This is the metal under the patient's forearm. A foam liner, held by hook tape, goes on top and two straps hold the arm down.

It sits on a post 40 mm long and 35 wide, whose top is flat for only 11.5 mm to each side of the centre line. Measured from the post's middle, with plus toward the hand, there are M5 threads at ±14 and 4 mm dowels at (7, 7.5) and (-7, -7.5). Behind -35.5 the forearm slopes down by 15 degrees. The straps' centres lie at about -1.5 and -79.5 along it. On each side a strap ends in a webbing tab 38 wide, fixed by two 4 mm rivets 19 apart, on a face that leans up at 50 degrees. The forearm's 27 N may rest wholly on the rear end. Volume is 600 a year.

Taking all 27 N at the rear end, 93 mm behind the post, the spine sees 2,500 N mm. It is 29 mm wide and 3 thick, which gives 58 MPa in S355.

The plate is cut in one piece by laser: a spine 150 mm long with a pair of wings, 36 mm wide, at each strap. The wings are bent up by 50 degrees with a 10 mm inside radius, which cups the forearm. Their bends begin 14.5 mm from the middle, beyond the post's flat, so the seat stays flat. The 15 degree knee lies in the gap between the pairs, so every bend is a straight line.

Each wing has two 4.2 mm holes, 6.5 mm from its edge. Rivet and dowel holes are made after bending, so bending errors don't move them. Dowel holes are reamed to 4.04. The corners are rounded, and powder coat covers all but the post's seat and the dowel holes.

The model, in CadQuery:

```python
"""Cradle plate. Its origin is on the underside at the knee, 35.5 behind the post's middle, with +x toward the hand and z up.
POST_X and KNEE_X are measured from the axis on which the hand swings."""

import math
import cadquery as cq

CLEAR = {2: 2.2, 3: 3.4, 4: 4.5, 5: 5.5}
SLIP = 0.04
POST_X = -72.5
POST_SCREW_PITCH = 28
POST_SCREWS = [(POST_X + s * POST_SCREW_PITCH / 2, 0) for s in (1, -1)]
POST_DOWELS = [(POST_X + s * 7, s * 7.5) for s in (1, -1)]
POST_DOWEL_D = 4
KNEE_X, KNEE_ANGLE, PLATE_T, PLATE_BEND_R, PLATE_FRONT, PLATE_REAR, PLATE_CORNER = -108, 15, 3, 10, 70, 80, 5
SPINE_HALF, WING_ANGLE, WING_W, WING_L, WINGS = 14.5, 50, 36, 18.5, (34, -44)  # a pair of wings for each strap
RIVET_HOLE = 4.2
RIVET_PITCH = 19
RIVET_EDGE = 6.5


def sin(angle):
    return math.sin(math.radians(angle))


def cos(angle):
    return math.cos(math.radians(angle))


def tan(angle):
    return math.tan(math.radians(angle))


def on_spine(place, lift):
    """(x, z) at a place along the cradle, lifted off its underside; behind the knee it slopes down toward the elbow."""
    angle = KNEE_ANGLE * (place < 0)
    return place * cos(angle) - lift * sin(angle), place * sin(angle) + lift * cos(angle)


def on_wing(straight, lift):
    """(y, z) so far up the straight of a wing, lifted off its underside."""
    outer = PLATE_BEND_R + PLATE_T
    return (
        SPINE_HALF + (outer - lift) * sin(WING_ANGLE) + straight * cos(WING_ANGLE),
        outer - (outer - lift) * cos(WING_ANGLE) + straight * sin(WING_ANGLE),
    )


KNEE_REACH = PLATE_BEND_R * tan(KNEE_ANGLE / 2)  # from the knee to either end of its bend
RIVET_LINE = on_wing(WING_L - RIVET_EDGE, 0)


def wing_pair():
    blade = (
        cq.Workplane("YZ")
        .moveTo(0, 0)
        .lineTo(SPINE_HALF, 0)
        .tangentArcPoint(on_wing(0, 0), relative=False)
        .lineTo(*on_wing(WING_L, 0))
        .lineTo(*on_wing(WING_L, PLATE_T))
        .lineTo(*on_wing(0, PLATE_T))
        .tangentArcPoint((SPINE_HALF, PLATE_T), relative=False)
        .lineTo(0, PLATE_T)
        .close()
        .extrude(WING_W / 2, both=True)
        .faces(">Y")
        .edges("not |X")
        .fillet(PLATE_CORNER)
    )
    seat = cq.Plane(origin=(0, *RIVET_LINE), xDir=(1, 0, 0), normal=(0, -sin(WING_ANGLE), cos(WING_ANGLE)))
    rivets = cq.Workplane(seat).rarray(RIVET_PITCH, 1, 2, 1).circle(RIVET_HOLE / 2).extrude(PLATE_T)
    return blade.cut(rivets).mirror("XZ", union=True)


plate = (
    cq.Workplane("XZ")
    .moveTo(*on_spine(PLATE_FRONT, 0))
    .lineTo(*on_spine(KNEE_REACH, 0))
    .tangentArcPoint(on_spine(-KNEE_REACH, 0), relative=False)
    .lineTo(*on_spine(-PLATE_REAR, 0))
    .lineTo(*on_spine(-PLATE_REAR, PLATE_T))
    .lineTo(*on_spine(-KNEE_REACH, PLATE_T))
    .tangentArcPoint(on_spine(KNEE_REACH, PLATE_T), relative=False)
    .lineTo(*on_spine(PLATE_FRONT, PLATE_T))
    .close()
    .extrude(SPINE_HALF, both=True)
    .faces("<X or >X")
    .edges("not |Y")
    .fillet(2 * PLATE_CORNER)
)

wings = wing_pair()
for place in WINGS:
    plate = plate.union(wings.translate((place, 0, 0)).rotate((0, 0, 0), (0, 1, 0), -KNEE_ANGLE * (place < 0)))

for places, d in ((POST_SCREWS, CLEAR[5]), (POST_DOWELS, POST_DOWEL_D + SLIP)):
    plate = plate.cut(cq.Workplane("XY").pushPoints([(x - KNEE_X, y) for x, y in places]).circle(d / 2).extrude(PLATE_T))

result = plate
```
